A roll of labels hangs on a single arm that stands out from a 6 mm aluminium wall inside a printer. Design the arm.

Distances are from the wall's face. The roll has a 76 mm core, weighs 0.94 kg and lies between 22 and 126 mm. Two guides, bored to suit your arm, fit into the core from both sides. They slide along the arm and lock on it with thumb screws; the outer one reaches to 143 mm. The door's window is 162 mm away. The operator pushes guide and roll on from the free end and may lean on it with 100 N. The wall can be machined and reached from behind, but nothing may stand out from its front round the arm except the arm itself. The arm must stay square to the wall. 100 a year.

Leaning on the free end is the real load: 100 N at 154 mm is 15 N m, while the roll adds less than 1 N m. A 28 mm bar of 6061 takes that at 7 MPa. I pick that diameter for the joint, not for strength. The bar's flat shoulder keeps it square to the wall, and the wider the shoulder, the less the screw has to hold. Over its 14 mm radius the 15 N m asks for about 1.1 kN, which one tightened M6 screw gives easily.

The screw comes from behind the wall into a thread 16 mm deep, so the front stays clear. A spigot of 15.95 mm, 2 mm long, enters a shallow 16 mm seat and centres the arm.

Bright bar is smooth enough for the guides to slide on, so only the ends are turned. At 154 mm the arm holds the outer guide fully and stops 8 mm short of the window. A 3 mm chamfer leads the guides on.

CAD program (build123d, mm):

```python
"""Roll hanger."""

from build123d import *

Z = Vector(0, 0, 1)
CUT = Mode.SUBTRACT
PITCH = {3: 0.5, 4: 0.7, 5: 0.8, 6: 1, 8: 1.25, 12: 1.5, 16: 1.5}
WALL_X = -172
WALL_T = 6
WALL_FACE = WALL_X + WALL_T
HANGER_D = 28
HANGER_END = -12
HANGER_SPIGOT = (16, 2.5)


def seat(point, way):
    """A place at that point whose z points that way."""
    return Plane(origin=point, z_dir=way).location


def turned(profile, points=((0, 0, 0),), way=Z, mode=Mode.ADD):
    """Revolves (diameter, height) pairs about an axis through each point."""
    half = Face(Wire.make_polygon([(d / 2, 0, h) for d, h in profile]))
    body = Solid.revolve(half, 360, Axis.Z)
    add([seat(p, way) * body for p in points], mode=mode)


def tap(points, way, size, deep):
    """Blind tapped holes: the tap drill goes three pitches past the thread."""
    core, end = round(size - PITCH[size], 1), deep + 3 * PITCH[size]
    turned([(0, 0), (size, 0), (size, deep), (core, deep), (core, end), (0, end + 0.3 * core)], points, way, CUT)


HANGER_LONG = HANGER_END - WALL_FACE
HANGER_PROFILE = [(0, 0.5 - HANGER_SPIGOT[1]), (HANGER_SPIGOT[0] - 1.05, 0.5 - HANGER_SPIGOT[1]), (HANGER_SPIGOT[0] - 0.05, 1 - HANGER_SPIGOT[1]), (HANGER_SPIGOT[0] - 0.05, 0), (HANGER_D, 0), (HANGER_D, HANGER_LONG - 3), (HANGER_D - 6, HANGER_LONG), (0, HANGER_LONG)]

with BuildPart() as hanger:
    turned(HANGER_PROFILE)
    tap([(0, 0, HANGER_PROFILE[0][1])], Z, 6, 16)

result = hanger.part
```
